Job: join one leg of a folding platform to its pivot, and stop the leg when it is fully open. Measure u outboard and v up along the leg, from the pivot axis.

The pivot is a 9.95 mm shoulder under a 19 mm flange. A fixed deck plate, 2.5 mm thick, lies 2 mm inboard of this part at the pivot. When open, its lower edge comes down on v = 0 from u = 56 to 82, and must be stopped there with 2,750 N. The pivot takes 1,710 N.

The leg is an aluminium tube, 45 x 22 mm with 1.5 mm walls, centred on u = 62. Its outer wide face lies against this part, and below v = -14 runs outward at 4°. Its top can come close under v = 0, and the top edge on this part's side has a 0.8 mm chamfer to clear a bend.

A latch stud with a 5 mm tail sits at (71, -24) and is pulled with 1,750 N. Its tail is riveted over on the tube's side, 7.5 mm wide and 1.3 mm high, and the tube has a 9 mm hole there to clear it. Site weather and knocks; 40,000 a year.

The stop force is the largest load, and I don't want it in the fasteners. So the plate's top edge is bent 90° inward over the tube's end, with 20 mm of flat. The deck plate lands on this flange and presses it onto the leg: 2,750 N on about 26 × 2.5 mm is 42 MPa.

The material is 2.5 mm S355, made in a progressive die, tumbled and powder coated. A 2 mm relief ends the flange's bend cleanly beside the ear.

A second bend, 4° at v = -14, follows the leg's flare while the ear stays square to the pivot.

Below, the plate narrows to 38 mm and reaches v = -119. Rivets at v = -24, -66 and -107 hold the leg. Their holes are slots, 0.8 mm longer along the leg, so the tube can be pushed hard against the flange before they are set. The stud's hole is round, because its position sets the latch's grip.

The model, in CadQuery:

```python
"""Left leg plate. The deck plate lands on its top flange, which stops the frame and passes the load into the end of the leg."""

import cadquery as cq

FLARE = 4
PLATE_T, PLATE_R, EAR = 2.5, 2, 19  # sheet, inside bend radius, half width of the ears
PIVOT_HOLE = 10.2
STOP_L = 20  # flat length of the leg plate's stop flange
KNEE_V = -14  # below its ear the leg plate bends out to the flare of the legs
UPPER_V, UPPER_U, LOWER_V = -24, 9, (-66, -107)  # rivets of the leg plate
LEG_U = 62
STUD = dict(head=10, shoulder=7, length=6, tail=5, upset=7.5)
PLAY = 0.2
RIVET_HOLE = 5
LEG_RIVET_D = 5
COAT, SLOT_SPARE = 0.1, 0.8  # holes in coated pieces are larger; slots in the leg plate let the leg butt against the stop flange
COATED_HOLE, LEG_RIVET_HOLE = RIVET_HOLE + COAT, LEG_RIVET_D + PLAY + COAT
STOP_U0, STOP_U1, STOP_V = LEG_U - 23, LEG_U + 23, -PLATE_T - PLATE_R
LEG_PLATE_OUTLINE = [
    (LEG_U - 19, -119, 3), (LEG_U - 19, -89, 25), (-EAR, -6.5, EAR - 1), (-EAR, EAR, EAR - 1), (EAR, EAR, EAR - 1), (EAR, STOP_V - 2, 3), (STOP_U0, STOP_V - 2, 1.5),
    (STOP_U0, STOP_V + STOP_L, 3), (STOP_U1, STOP_V + STOP_L, 3), (STOP_U1, -26, 30), (LEG_U + 19, -46, 30), (LEG_U + 19, -119, 3)]


def rounded(corners, thickness):
    sheet = cq.Workplane("XY").polyline([c[:2] for c in corners]).close().extrude(thickness)
    for x, y, radius in corners:
        sheet = sheet.edges(cq.selectors.NearestToPointSelector((x, y, thickness / 2))).fillet(radius)
    return sheet


def fold(sheet, at, toward, angle, thickness, radius):
    """Bends up the flap that starts at the point "at" of a flat sheet (down, if the angle is negative)."""
    out = cq.Vector(*toward, 0)
    line = cq.Plane(origin=(*at, 0), xDir=(1, 0, 0), normal=(*toward, 0))
    axis_start = cq.Vector(*at, thickness + radius if angle > 0 else -radius)
    axis_end = axis_start + out.cross(cq.Vector(0, 0, angle)).normalized()
    beyond = cq.Workplane(line).rect(400, 400).extrude(400)
    flap = sheet.intersect(beyond).solids(cq.selectors.NearestToPointSelector((*at, 0)))
    root = flap.faces(cq.selectors.DirectionMinMaxSelector(out, False)).val()
    bend = cq.Solid.revolve(root, abs(angle), axis_start, axis_end)
    return sheet.cut(flap).union(cq.Workplane(obj=bend)).union(flap.rotate(axis_start, axis_end, abs(angle)))


STUD_AT = (LEG_U + UPPER_U, UPPER_V)
LEG_SLOTS = [((LEG_U - UPPER_U, UPPER_V), COATED_HOLE), *(((LEG_U, v), LEG_RIVET_HOLE) for v in LOWER_V)]
LEFT_PLATE = dict(holes=[((0, 0), PIVOT_HOLE), (STUD_AT, STUD["tail"] + PLAY)], slots=LEG_SLOTS)


def blank(outline, thickness, holes, slots=()):
    sheet = rounded(outline, thickness)
    for at, d in holes:
        sheet = sheet.cut(cq.Workplane("XY").pushPoints([at]).circle(d / 2).extrude(thickness))
    for at, d in slots:
        sheet = sheet.cut(cq.Workplane("XY").pushPoints([at]).slot2D(SLOT_SPARE + d, d, 90).extrude(thickness))
    return sheet


plate = blank(LEG_PLATE_OUTLINE, PLATE_T, **LEFT_PLATE)
plate = fold(plate, (LEG_U, STOP_V), (0, 1), -90, PLATE_T, PLATE_R)
plate = fold(plate, (LEG_U, KNEE_V), (0, -1), FLARE, PLATE_T, PLATE_R)

result = plate
```
